- In a thermal cycler's lid, a link turns this crank as the lid swings; a sprung catch on the crank takes the handle with it.
- Datum: handle axis and lid's middle plane (x). Angles run from the rear over the top, lid fully open.
- Bearing: a 15 mm hub, free between a cam at x 76.7 and a shoulder at x 80.1.
- Link: 3 mm thick, x 80.1 to 83.1, 6 mm eye at radius 22, 125°.
- Catch: 3 mm thick, x 73.7 to 76.7, 5 mm eye at radius 22, 58°.
- Catch spring: 2.8 mm outside, lies along the 31° radius, outer end at radius 25.5, 1.5 N.
- Room: lid frame at x 72.5, lid wall at x 84.3, lid top 31 mm above the axis.
- Turns 53°. Worst load, 40 N on the grip with the lid blocked: 265 N from the link, 300 N from the catch.
- Warm air beside a 105 °C platen.
- 4,000 a year.

Three things hang on this piece in two planes: link outside, catch and spring inside. Moulding makes the plate, both pivots and the spring's seat in one shot, with no pins to press in.

The plate is 3 mm thick in the 3.4 mm between cam and shoulder. Its 15.2 mm hole runs on the hub inside a ring 3.9 mm wide, and a single web joins ring, pivots and spring seat.

The catch's pivot is the most loaded: 4.9 mm thick, with the force 1.7 mm from the plate, 300 x 1.7 / 11.5 mm³ = 44 MPa. Plain nylon that has taken up moisture yields near that, so the nylon has 30% glass. The link's pin is 5.9 mm and cored to 2.6 mm, since a solid one would sink and leave voids; it sees 265 x 1.7 / 19.4 = 23 MPa.

The inner pivot stops 0.5 mm short of the lid frame, so the catch cannot slip off. A pocket 3 mm wide holds the spring sideways.

CAD program (OpenSCAD, mm):

```openscad
// Crank. The origin lies on the handle's axis, in the plate's inner face at the brief's x 76.9.
// Here x points to the lid's rear, y to its top, and z outward, along the brief's x.

$fn = 96;
eps = 0.01;

DRAFT = 0.6;
BLOCK_Y = 63;
HINGE = [166, 176];
PIVOT = [BLOCK_Y, 176];
LID_OPEN = 92;
CRANK_PIN_D = 6;
CATCH_PIN_D = 5;
PIN_PLAY = 0.1;
HUB_D = 15;
ANCHOR_R = 13.5;
ANCHOR_ANGLE = 50;
CRANK_R = 22;
LINK = 105.5;
CATCH_R = 22;
CATCH_ANGLE = 58;
CATCH_SPRING_ANGLE = 31;

function polar(r, angle, about = [0, 0]) = about + r * [cos(angle), sin(angle)];

// Where the link holds the crank when the lid is open by so many degrees.
function crank_angle(lid) =
    let (
        p = polar(ANCHOR_R, ANCHOR_ANGLE + lid, [HINGE[0] - PIVOT[0], 0]),
        d = norm(p)
    )
    atan2(p[1], p[0]) + acos((d * d + CRANK_R * CRANK_R - LINK * LINK) / (2 * d * CRANK_R));

CATCH_PIVOT = polar(CATCH_R, CATCH_ANGLE);
pin = polar(CRANK_R, crank_angle(LID_OPEN));

// A post that has its diameter at height start and narrows toward end.
module pad(size, start, end, at = [0, 0]) {
    h = abs(end - start);
    translate([at[0], at[1], start])
        rotate([end > start ? 0 : 180, 0, 0])
            cylinder(h = h, d1 = size, d2 = size - 2 * h * tan(DRAFT));
}

module spring_seat(start, end) {
    rotate([0, 0, CATCH_SPRING_ANGLE])
        translate([19.5, -1.5, start])
            cube([6, 3, end - start]);
}

module outline() {
    difference() {
        union() {
            polygon([
                [0, 0],
                polar(27.6, CATCH_SPRING_ANGLE - 8),
                polar(28, CATCH_SPRING_ANGLE + 8),
                polar(27, CATCH_ANGLE + 8),
                pin
            ]);
            circle(r = 11.5);
            hull() {
                circle(d = 11);
                translate(pin) circle(d = 11);
            }
        }
        circle(r = HUB_D / 2 + 0.1);
    }
}

module crank() {
    difference() {
        union() {
            linear_extrude(height = 3) outline();
            pad(CRANK_PIN_D - PIN_PLAY, 3, 6.6, pin);
            pad(CATCH_PIN_D - PIN_PLAY, 0, -3.9, CATCH_PIVOT);
        }
        pad(2.6 + 2 * eps * tan(DRAFT), 6.6 + eps, 2, pin);
    }
    difference() {
        rotate([0, 0, CATCH_SPRING_ANGLE])
            translate([25.9 - 3 / 2, -5.6 / 2, -3])
                cube([3, 5.6, 3]);
        spring_seat(-4, eps);
    }
}

crank();
```
